Soft body of an air-driven robot finger, ten a year. Datum: centre of the root face, z to the tip, flat palm face at +y.
- Curls 120° toward +y at up to 220 kPa.
- Root: in an 18.4 mm D-shaped socket, 12 mm deep, open below.
- Nylon sleeve, 0.3 mm, z 0 to 59: R9 round the back, slanting from (±9, 1.3) to a strip at y 6.6; encloses 200 mm². Closed cuff z 9 to 15.7, then 13 slits, 3 mm apart.
- Three U-shaped light guides, 3×3 mm, legs at (±4.3, -4.3, turned 45°), (±6, 0.3), (±6.9, 6.9); ends 3.8, 4 and 4.2 mm wide up to z 8. The first two crown at z 57; the third runs on.
- Fingertip from z 59; its spigot fills the sleeve down to z 55.
- Air tube: 3 mm outside, entering from below, held by a 2.5 mm cable tie.

The body must fill every gap round sleeve and guides, so I cast it round them in very soft silicone, Shore 00-30. The outside is a D, 18 mm wide and deep.

The air chamber is the real choice. Sleeve and rubber keep their section and volume, so a full curl, which lengthens the middle 1.39-fold, opens a 4.5 mm chamber to 9.3 mm. That stretches its wall about twofold, where this rubber bears about tenfold. The core pin leaves through the tube's 3.2 mm seat and stretches it by 41%; a wider pin would strain it more. A cone joins the two, and a dome ends the chamber at z 51, 4 mm short of the spigot.

A neck, 9 mm across and long, takes the tube and has a shallow groove for the tie. The seat runs on to z 12, inside the closed cuff, so the air never reaches the unsupported neck.

CAD program (CadQuery, mm):

```python
"""Short finger body."""

import math
import cadquery as cq

DIGIT_D = 18
DIGIT_R = DIGIT_D / 2
DIGIT_CORNER_R = 0.8
LENGTH = {"short": 72, "medium": 82, "long": 92}  # root face to tip
TIP_H = 13  # the solid fingertip, which doesn't inflate
SPIGOT_L = 4  # under the fingertip: it holds the sleeve and the two short guides in the mould
CHAMBER_D = 4.5  # wide enough that a full curl stretches its wall little, and narrow enough that its core strips out through the tube's seat
CHAMBER_END = 21  # under the tip, where it ends in a dome
CHAMBER_CONE = 3  # from the tube's seat to the chamber, inside the sleeve's cuff
NECK_D, NECK_L = 9, 9
TUBE_D = 3
TUBE_SEAT_L = 21  # the tube is pushed in to a mark, is bonded over this length and ends inside the sleeve's cuff, so neck and root face see no air
TUBE_BOND = 0.1  # silicone adhesive round the tube
TIE_W = 2.5
TIE_Z = -5
TIE_GROOVE = 0.4
FABRIC_T = 0.3
SLEEVE_SIDE, SLEEVE_CORNER_R, STRIP_Y = 1.3, 1.5, 6.6  # a flat strip and two slants in place of one arc, so that the lap lies flat
LAP_W = 6  # the unslit strip; each band laps over all of it and is heat-sealed on it: 5.7 N on 14 mm2 at the limit pressure
SLIT_W, SLIT_PITCH = 0.6, 3
SLIT_Z, SLIT_END = 16, 20  # from the root, from the tip
SIDE_SEAM_Y = 1.8  # a bead of the mould tucks the sleeve in up to here, and leaves a fine seam along each side
CUFF_Z = 9  # below its closed cuff the sleeve's back and strip run on to the root face, past the guides' widened ends
GUIDE_W = 3
GUIDE_CORNER_R = 0.4
GUIDES = {"top": (4.3, -4.3, 45, 3.8), "middle": (6, 0.3, 0, 4), "bottom": (6.9, 6.9, 0, 4.2)}  # 0.5 or more off the sleeve
END_L, END_TAPER = 8, 0.5
LOOP_END = 15  # crown of the two short guides, under the tip


def guide_section(kind, width, corner_r):
    """A rounded square on the right leg, with the guide's turn."""
    x, y, turn, _ = GUIDES[kind]
    return (
        cq.Sketch()
        .push([cq.Location((x, y, 0), (0, 0, 1), turn)])
        .rect(width, width)
        .reset()
        .vertices()
        .fillet(corner_r)
    )


def guide_strand(kind, size):
    """The right half of a guide's U, above its widened end. The long guide leaves the body through the top."""
    x, y, turn, _ = GUIDES[kind]
    half = GUIDE_W / 2 * (math.cos(math.radians(turn)) + math.sin(math.radians(turn)))
    top = LENGTH[size] - (TIP_H if kind == "bottom" else LOOP_END + x + half)
    start = END_L + END_TAPER
    section = guide_section(kind, GUIDE_W, GUIDE_CORNER_R)
    strand = cq.Workplane("XY", origin=(0, 0, start)).placeSketch(section).extrude(top - start)
    if kind != "bottom":
        bend = (
            cq.Workplane("XY", origin=(0, 0, top))
            .placeSketch(section)
            .revolve(90, (0, y, 0), (0, y - 1, 0))
        )
        strand = strand.union(bend)
    return strand


def guide_outline(kind, size):
    """A whole guide, with its two widened ends."""
    *_, end_w = GUIDES[kind]
    end = guide_section(kind, end_w, DIGIT_CORNER_R)
    strand = guide_section(kind, GUIDE_W, GUIDE_CORNER_R)
    taper = (
        cq.Workplane("XY", origin=(0, 0, END_L))
        .placeSketch(end, strand.moved(cq.Location((0, 0, END_TAPER))))
        .loft(ruled=True)
    )
    return (
        cq.Workplane("XY")
        .placeSketch(end)
        .extrude(END_L)
        .union(taper)
        .union(guide_strand(kind, size))
        .mirror("YZ", union=True)
    )


def sleeve_half(inset, y, height):
    """The right half of what the sleeve encloses, at an inset from its outer face and with its strip at y."""
    r, slant = DIGIT_R - inset, DIGIT_R + SLEEVE_SIDE - inset * math.sqrt(2)
    return (
        cq.Workplane("XY")
        .moveTo(0, -r)
        .threePointArc((r * math.sqrt(0.5), -r * math.sqrt(0.5)), (r, 0))
        .lineTo(r, slant - r)
        .lineTo(slant - y, y)
        .lineTo(0, y)
        .close()
        .extrude(height)
        .edges("|Z")
        .filter(lambda e: e.Center().x > 1 and e.Center().y > 1)
        .fillet(SLEEVE_CORNER_R - inset)
    )


def sleeve_outline(inset, height):
    """The sleeve's outside (inset 0) or its room (inset FABRIC_T). The right side laps over the left one."""
    left = sleeve_half(inset, STRIP_Y - FABRIC_T - inset, height).mirror("YZ")
    outline = left.union(sleeve_half(inset, STRIP_Y - inset, height))
    lap = (
        cq.Workplane("XY")
        .box(LAP_W, 2 * FABRIC_T, height, centered=(True, True, False))
        .translate((0, STRIP_Y - FABRIC_T, 0))
    )
    return outline.cut(lap) if inset else outline.union(lap)


def slit_heights(size):
    return list(range(SLIT_Z, LENGTH[size] - SLIT_END + 1, SLIT_PITCH))


def sleeve(size):
    """One piece of cloth. Each band leaves the strip on the left, runs round the finger, and laps back over the strip from the right."""
    height = LENGTH[size] - TIP_H
    part = sleeve_outline(0, height).cut(sleeve_outline(FABRIC_T, height))
    slit = (
        cq.Workplane("XY")
        .circle(DIGIT_D)
        .moveTo(0, (STRIP_Y - FABRIC_T) / 2)
        .rect(LAP_W, STRIP_Y - FABRIC_T)
        .extrude(SLIT_W / 2, both=True)
    )
    for z in slit_heights(size):
        part = part.cut(slit.translate((0, 0, z)))
    beside_strip = (
        cq.Workplane("XY")
        .box(DIGIT_D, DIGIT_R, CUFF_Z, centered=False)
        .translate((LAP_W / 2, 0, 0))
        .mirror("YZ", union=True)
    )
    return part.cut(beside_strip)


def air_way(size):
    """The tube's seat, a cone, and the air chamber with its domed end."""
    seat_r, seat_end, r, end = TUBE_D / 2 + TUBE_BOND, TUBE_SEAT_L - NECK_L, CHAMBER_D / 2, LENGTH[size] - CHAMBER_END
    return (
        cq.Workplane("XZ")
        .moveTo(0, -NECK_L)
        .lineTo(seat_r, -NECK_L)
        .lineTo(seat_r, seat_end)
        .lineTo(r, seat_end + CHAMBER_CONE)
        .lineTo(r, end - r)
        .threePointArc((r * math.sqrt(0.5), end - r + r * math.sqrt(0.5)), (0, end))
        .close()
        .revolve(360, (0, 0, 0), (0, 1, 0))
    )


def body_outline(size):
    """The D: round back, flat palm face. The neck is under it."""
    digit = (
        cq.Workplane("XY")
        .moveTo(-DIGIT_R, 0)
        .threePointArc((0, -DIGIT_R), (DIGIT_R, 0))
        .lineTo(DIGIT_R, DIGIT_R)
        .lineTo(-DIGIT_R, DIGIT_R)
        .close()
        .extrude(LENGTH[size] - TIP_H)
        .edges("|Z and >Y")
        .fillet(DIGIT_CORNER_R)
    )
    side_seams = (
        cq.Workplane("XY")
        .box(2 * DIGIT_D, SIDE_SEAM_Y, LENGTH[size], centered=(True, False, False))
        .cut(sleeve_outline(0, LENGTH[size]))
        .translate((0, 0, CUFF_Z))
    )
    neck = cq.Workplane("XY").circle(NECK_D / 2).extrude(-NECK_L)
    tie_groove = (
        cq.Workplane("XY", origin=(0, 0, TIE_Z))
        .circle(NECK_D)
        .circle(NECK_D / 2 - TIE_GROOVE)
        .extrude(TIE_W / 2, both=True)
    )
    return digit.cut(side_seams).union(neck).cut(tie_groove)


def finger_body(size):
    """One casting of soft silicone round the sleeve and the three guides."""
    spigot = sleeve_outline(FABRIC_T, SPIGOT_L).translate((0, 0, LENGTH[size] - TIP_H - SPIGOT_L))
    part = body_outline(size).cut(air_way(size)).cut(spigot)
    for kind in GUIDES:
        part = part.cut(guide_outline(kind, size))
    return part.cut(sleeve(size))


result = finger_body("short")
```
